One pin has to do two jobs in a tracked carrier's side frame: axle for an end wheel, and pivot for a rocking bogie. Measured from the track's centre, it passes frame bosses reamed to 20 mm whose outer faces are at ±76 mm. Between them it carries either two 6204 bearings, 20 mm bore, centred at ±47, or two 20 mm bronze bushes that reach from 44 to 64 and rock by 14.8 degrees. The bosses begin at 54.4 beside a wheel and at 64.4 beside a bogie. Either job can put 3 kN on the pin. It must come out sideways with hand tools, may reach 110 mm from the centre, and lives in wet grit. Production takes 1,200 a year.

The bearing bore sets the diameter, and strength is no issue. In the bogie 1.5 kN acts at each bush's middle, 10.4 mm from its boss: 15.6 N m on a section of 785 mm³ is 20 MPa.

I turn it from C45 and grind it to 19.96 mm. Zinc of 8 µm brings that to about 19.98, which still slides through reamed bosses and bearings.

A circlip at each end holds it, so it can be driven out from either side once one clip is off. The grooves are 19 mm across and 1.3 wide, with their inner faces 76.4 mm from the centre, which leaves 0.4 mm at each boss. The pin is 197 mm long and stands out some 21 mm beyond each groove. Chamfers of 2 mm help it find the bores.

CAD program (build123d, mm):

```python
"""Long pin."""

from build123d import *

WIDTH = 1027
GAUGE = 830
FRAME_W = 150
TUBE_L = GAUGE + FRAME_W
BORE = 20
PIN_D = BORE - 0.04
HUB_L = 108
END_PLAY = 0.4
BOSS_OUT = 1
PIN_OUT, PIN_CHAMFER = (WIDTH - TUBE_L) / 2, 2
CLIP_GROOVE = 19
CLIP_SLOT = 1.3
BOGIE_W = 124
BUSH_LIP = 2
PINS = {"Long pin": FRAME_W, "Bogie pin": BOGIE_W}  # the width that each one spans
BOSSES = {"Long spacer": (HUB_L / 2 + END_PLAY, FRAME_W / 2 + BOSS_OUT), "Short spacer": (HUB_L / 2 + END_PLAY, BOGIE_W / 2),
          "Pivot spacer": (BOGIE_W / 2 + BUSH_LIP + END_PLAY, FRAME_W / 2 + BOSS_OUT)}
CLIP_Y = {"Long pin": BOSSES["Long spacer"][1] + END_PLAY, "Bogie pin": BOSSES["Short spacer"][1] + END_PLAY}  # track centre to a circlip's inner face


def outline(points):
    """A face inside corner points (x, y) or (x, y, radius)."""
    with BuildSketch(mode=Mode.PRIVATE) as face:
        with BuildLine():
            Polyline([p[:2] for p in points], close=True)
        make_face()
        for x, y, radius in (p for p in points if len(p) == 3):
            fillet(face.vertices().sort_by_distance((x, y, 0))[0], radius)
    return face.sketch if face.sketch.faces()[0].normal_at().Z > 0 else Sketch([-face.sketch.faces()[0]])


def half_section(points):
    """The face that a round piece is revolved from: points (radius, z) or (radius, z, corner radius)."""
    return Plane.XZ * outline(points)


def both_ends(points):
    """A profile given for z >= 0, followed by its mirror image."""
    return points + [(p[0], -p[1], *p[2:]) for p in reversed(points)]


def make_pin(name):
    groove, r = CLIP_Y[name], PIN_D / 2
    end = PINS[name] / 2 + PIN_OUT
    with BuildPart() as pin:
        revolve(half_section(both_ends([(0, end), (r - PIN_CHAMFER, end), (r, end - PIN_CHAMFER), (r, groove + CLIP_SLOT),
                                        (CLIP_GROOVE / 2, groove + CLIP_SLOT), (CLIP_GROOVE / 2, groove), (r, groove)])), Axis.Z)
    return pin.part


result = [make_pin(name) for name in PINS if name == 'Long pin'][0]
```
